- Spacer that holds a welded steel window guard off a door's outer face and takes its fixing bolt.
- Datum: the door's outer face.
- On the door lies a steel foot plate, 20 mm wide and 3 thick, with a 6.6 mm hole. This piece is welded to it.
- At the other end it is welded to the flat back of a 20.6 mm square tube.
- The tube must clear window trim that stands 11 mm out from the door.
- An M6 bolt comes from indoors and ends 10 mm out from the door's face. Nothing may be undone from outside.
- Worst pull: about 545 N along the axis.
- Rain and frost; coated after welding.
- Four a door, so 600 a year.

Mild steel, since both ends are welded to mild steel. It is turned from round bar, cut off, drilled and tapped.

A length of 13 mm on the 3 mm plate holds the tube 16 mm off the door, 5 clear of the trim. The 15 mm diameter fits within the 20 mm plate and the tube's flat, with 2 mm or more at each side for the weld.

The M6 thread runs right through. About 7 mm of the bolt engages, more than its own diameter. The 545 N puts 27 N/mm² in the bolt, so thread and post have plenty in hand. The 4.5 mm wall keeps the outside welds away from the thread, which is masked when the guard is coated. The tube closes the outer end, so a thief finds no bolt head or nut.

CAD program (OpenSCAD, mm):

```openscad
// Grille post. z = 0 is its end on the foot plate, 3 mm out from the door's face; +z points outward.

$fn = 96;

POST_D = 15;
POST_H = 13;
GRILLE_BOLT = [6, 60];

linear_extrude(POST_H)
    difference() {
        circle(d = POST_D);
        circle(d = GRILLE_BOLT[0]);
    }
```
